Please design the top plate of the cab-side front arm of a reach truck. x is measured from the truck's centreline, y from the arm's tip.

It lies on the arm's walls and closes the box they form. The outer wall's faces run along y = 0 and x = 1,220, with a corner cut from (1,110, 0) to (1,220, 110) and bends of 35 outside radius. The inner wall's face is at x = 678. At y = 1,400 the plate butts against the rear block.

Two removable covers must sit flush in it, both 15 thick: a disc of 376 diameter centred at (982, 235), and a hatch of 342 x 807 with 7 mm corners, centred at (998, 915), long side along y. They are screwed down to a seat and a frame under the plate, whose tops are level with the walls' upper edges.

Packs may be set down on it: 22 kN, spread. It is used indoors, and people brush past its outer edges. We need 120 a year.

The plate is both a load surface and the top of a welded box, so it is S355, laser-cut in one piece. Its thickness is that of the covers, 15 mm, which makes all three flush.

The outline follows the walls, with the same 35 mm radii at the cut corner. The round opening is 380 and the hatch opening 345 x 810 with 8 mm corners. That leaves 2 mm round the disc and 1.5 round the hatch, enough to lift them out after painting.

The openings take much of the width, so I checked what is left: 45 mm ahead of the disc, about 48 beside it, 49 outside the hatch and 85 between the two.

The upper edge has a 6 mm bevel along the front, the cut corner and the outer side, where packs and people touch it. The inner edge and the rear edge, which meets the block, stay square.

CAD program (FreeCAD, mm):

```python
"""Deck."""

import math

import FreeCAD as App
import Part
from FreeCAD import Vector

ARM_IN, ARM_OUT, ARM_LONG, ARM_CORNER = 678, 1220, 1400, 110
DECK_T = 15
DECK_EDGE = 6
SKIRT_T = 10
SKIRT_R = 25
COVER_D = 380
DECK_HATCH = (345, 810)
DECK_HATCH_AT = (998, 915)
FRONT_X = 982
FRONT_Y = 235
UP = Vector(0, 0, 1)


def outline(*corners):
    """A face through corners (x, y) or (x, y, radius)."""
    points = [Vector(c[0], c[1], 0) for c in corners]
    edges = []
    ends = []
    for i, c in enumerate(corners):
        at = points[i]
        if len(c) == 2:
            ends.append((at, at))
            continue
        before = (points[i - 1] - at).normalize()
        after = (points[(i + 1) % len(points)] - at).normalize()
        half = before.getAngle(after) / 2
        reach = c[2] / math.tan(half)
        start, end = at + before * reach, at + after * reach
        middle = at + (before + after).normalize() * (c[2] / math.sin(half) - c[2])
        ends.append((start, end))
    for i, (start, end) in enumerate(ends):
        if len(corners[i]) > 2:
            at = points[i]
            before = (start - at).normalize()
            after = (end - at).normalize()
            half = before.getAngle(after) / 2
            middle = at + (before + after).normalize() * (corners[i][2] / math.sin(half) - corners[i][2])
            edges.append(Part.Arc(start, middle, end).toShape())
        edges.append(Part.LineSegment(end, ends[(i + 1) % len(ends)][0]).toShape())
    return Part.Face(Part.Wire(edges))


hand = 1

r = SKIRT_R + SKIRT_T
deck = outline((hand * ARM_IN, 0), (hand * (ARM_OUT - ARM_CORNER), 0, r), (hand * ARM_OUT, ARM_CORNER, r), (hand * ARM_OUT, ARM_LONG), (hand * ARM_IN, ARM_LONG)).extrude(UP * DECK_T)
rim = [
    e for e in deck.Edges
    if e.CenterOfMass.z > DECK_T - 0.1
    and e.CenterOfMass.y < ARM_LONG - 1
    and abs(e.CenterOfMass.x) > ARM_IN + 1
]
deck = deck.makeChamfer(DECK_EDGE, rim)
cover = Part.makeCylinder(COVER_D / 2, DECK_T, Vector(hand * FRONT_X, FRONT_Y, 0), UP)

wide, long = DECK_HATCH
hatch = Part.makeBox(wide, long, DECK_T, Vector(hand * DECK_HATCH_AT[0] - wide / 2, DECK_HATCH_AT[1] - long / 2, 0))
hatch = hatch.makeFillet(8, [e for e in hatch.Edges if abs(e.CenterOfMass.z - DECK_T / 2) < 0.1])

result = deck.cut(cover).cut(hatch)
Part.show(result)
```
